Inside a steering servo, one gear has to turn around a fixed plastic hood, with its bearing pin on top of the hood. Design its wheel. All heights are above the gear deck, on the hood's axis.

The hood is 6.4 mm wide up to 3.2, then 4.4 mm up to 5.9. The wheel is fixed on a hardened steel pinion whose toothed seat, 4.24 mm across, runs from 6.0 to 7.6. It is driven by an 11-tooth pinion, module 0.3, 20°, shift +0.35, on an axis 8.43 mm away, with teeth from 1.4 to 3.75. The reduction is 45:11.

Another wheel turns just below 1.4. Above 3.8, stay within 5.6 mm of the axis; nothing may rise above 8.0. Stall load is 21 N at the teeth and 0.13 N m; speed is up to 1,300 rpm, greased. Make 30,000 a year.

The driven teeth lie low and the seat lies high, with the hood between them, so the wheel becomes a hat. A toothed brim 1.6 mm thick sits at the bottom, a 9 mm crown with a 7 mm hollow clears the hood by 0.3 mm, and a 1.5 mm web at the top takes the pinion. It is 5.8 mm high in all.

I turn it from C360 brass, from the hollow side, so that rim and bore run true, and then hob the 45 teeth. The 9 mm crown is well inside the tooth roots, so the hob runs out freely. The shift of -0.35 mirrors the pinion's.

The 4.2 mm bore is 0.04 mm smaller than the steel seat, whose teeth cut their own grip in the brass. A 0.3 mm chamfer leads them in. The price of brass is wear: 21 N on a 1.6 mm face exceeds first yield at the flanks, so this is the part to replace.

The model, in build123d:

```python
"""Second wheel. z = 0 is the underside of its brim, 1.8 above the gear deck.
Z_SECOND (the underside of the pinion's seat) and Z_SECOND_WHEEL (that of the brim) are heights above the servo's underside, where the deck is at 22.2."""

import math
from build123d import *

MOUTH = 0.3  # the chamfer that leads the pinion into the bore
STAGE_2 = (0.3, 11, 45, 0.35, 0.03, 0.015)
PRESSURE_ANGLE = 20
Z_SECOND = 28.2
SECOND_STUB = 1.6
SECOND_BORE = 4.2
STUB_PROUD = 0.1
Z_SECOND_WHEEL, SECOND_FACE, HAT_D, HAT_BORE = 24, 1.6, 9, 7  # the second wheel is a hat over the hood


def turned(profile):
    """A solid of revolution about z from (radius, z) corners."""
    return Solid.revolve(Face(Wire.make_polygon([(r, 0, z) for r, z in profile])), 360, Axis.Z)


def tip_d(stage, wheel):
    module, pinion_teeth, wheel_teeth, shift, *_ = stage
    return module * (wheel_teeth + 2 - 2 * shift if wheel else pinion_teeth + 2 + 2 * shift)


def teeth(stage, wheel):
    """The outline of a stage's wheel or pinion, with a tooth on +x."""
    module, count, shift = stage[0], stage[2 if wheel else 1], stage[3] * (-1 if wheel else 1)
    angle, pitch_r, tip_r = math.radians(PRESSURE_ANGLE), module * count / 2, tip_d(stage, wheel) / 2
    base_r, root_r = pitch_r * math.cos(angle), tip_r - 2.25 * module
    thick = module * (math.pi / 2 + 2 * shift * math.tan(angle)) - stage[5 if wheel else 4]

    def flank(r, side):
        roll = math.acos(min(1, base_r / r))
        turn = thick / (2 * pitch_r) + math.tan(angle) - angle - math.tan(roll) + roll
        return Vector(r, 0).rotate(Axis.Z, side * math.degrees(turn))

    foot_r = max(base_r, root_r)
    radii = [foot_r, 0.6 * foot_r + 0.4 * tip_r, tip_r]
    tooth = [Edge.make_three_point_arc(*[flank(r, side) for r in radii]) for side in (-1, 1)]
    tooth.append(Edge.make_three_point_arc(flank(tip_r, -1), (tip_r, 0), flank(tip_r, 1)))
    if foot_r > root_r:
        tooth += [Edge.make_line(flank(root_r, side), flank(foot_r, side)) for side in (-1, 1)]
    tooth.append(Edge.make_line(flank(root_r, 1), flank(root_r, -1).rotate(Axis.Z, 360 / count)))
    face = Face(Wire([edge.rotate(Axis.Z, k * 360 / count) for k in range(count) for edge in tooth]))
    return face if face.normal_at().Z > 0 else -face


def disc_blank(stage, wheel, face):
    tip = tip_d(stage, wheel) / 2
    return [(tip - 0.1, 0), (tip, 0.1), (tip, face - 0.1), (tip - 0.1, face)]


def toothed(profile, stage, wheel):
    with BuildPart() as gear:
        add(turned(profile))
        extrude(teeth(stage, wheel), max(z for _, z in profile), mode=Mode.INTERSECT)
    return gear.part


HAT_WEB = SECOND_STUB - STUB_PROUD
HAT_H = Z_SECOND + SECOND_STUB - Z_SECOND_WHEEL

hat, hollow, bore, z_web = HAT_D / 2, HAT_BORE / 2, SECOND_BORE / 2, HAT_H - HAT_WEB
profile = [*disc_blank(STAGE_2, True, SECOND_FACE), (hat, SECOND_FACE), (hat, HAT_H), (bore + MOUTH, HAT_H), (bore, HAT_H - MOUTH), (bore, z_web),
           (hollow, z_web), (hollow, 0.1), (hollow + 0.1, 0)]

result = toothed(profile, STAGE_2, True)
```
